Two strips, one on each side, keep the band saw's blade-tension slide down on the bow. The slide must move freely under its screw, yet hardly rock.

The bow offers a flat milled iron pad, 72 mm wide and 127 long, centred across the slide's path. On it lies the slide's flange, 39 mm wide and 5 thick, with a back 28 mm wide standing above. The slide is 105 mm long. With the blade tight, its front end lies 18 mm short of the pad's front end; from there it moves 14 mm forward and 3 back. For each strip the pad has two M6 threads, 26 mm from the middle of the slide's path, 27 and 92 mm behind the pad's front end.

The tight blade tips the slide with 180 N m. This lifts the flange's front end with about 180 / 0.09 = 2 kN, or 1 kN for each strip. The ways are oiled by hand, and some coolant gets there. We need 2,400 strips a year.

Each strip is a piece of bright flat bar, 20 x 10 mm, with a rebate milled along one edge. S235 is enough, and rebate and holes come from one holding, so they stay in line.

The rebate is 5.1 mm high over a 5 mm flange, and its wall leaves 0.1 mm beside it: enough to slide, too little to rock much. The 6.6 mm holes let the strip shift 0.3 mm either way on its screws, so the fitter lays 0.1 mm shim between wall and flange, tightens the screws and draws the shim out lengthwise. The lip reaches over 5 mm of the flange and stays 0.5 mm clear of the back.

The lift is greatest at the slide's front end. The strip is 87 mm long and covers that end by 2 mm, with a screw only 9 mm behind it. The load acts 9 mm inside the screw, and the strip's heel lies 8.5 mm outside, so the M6 screw bears 1 x (9 + 8.5) / 8.5 = 2.1 kN, or 102 MPa.

Both ends are alike, with the holes 65 mm apart. Turned round, the same strip serves the other side.

The model, in CadQuery:

```python
"""Slide strip. The origin lies on the bow's pad, midway between the strip's two screws; the slide is toward -Y."""

import cadquery as cq

BLADE_T = 0.9
WHEEL_D = 295
WHEEL_V = (WHEEL_D + BLADE_T) / 2
STRIP_SCREWS = [(u, WHEEL_V + v) for u in (-862, -797) for v in (-26, 26)]

STRIP_HOLES, STRIP_REBATE = [(side * (STRIP_SCREWS[2][0] - STRIP_SCREWS[0][0]) / 2, 0) for side in (-1, 1)], (-6.4, 5.1)

half = STRIP_HOLES[1][0] + 11

rebate = cq.Workplane("XY", origin=(-half, -11.5, 0)).box(
    2 * half, STRIP_REBATE[0] + 11.5, STRIP_REBATE[1], centered=False
)

result = (
    cq.Workplane("XY", origin=(-half, -11.5, 0))
    .box(2 * half, 20, 10, centered=False)
    .cut(rebate)
    .faces(">Z")
    .workplane(origin=(0, 0, 0))
    .pushPoints(STRIP_HOLES)
    .hole(6.6)
)
```
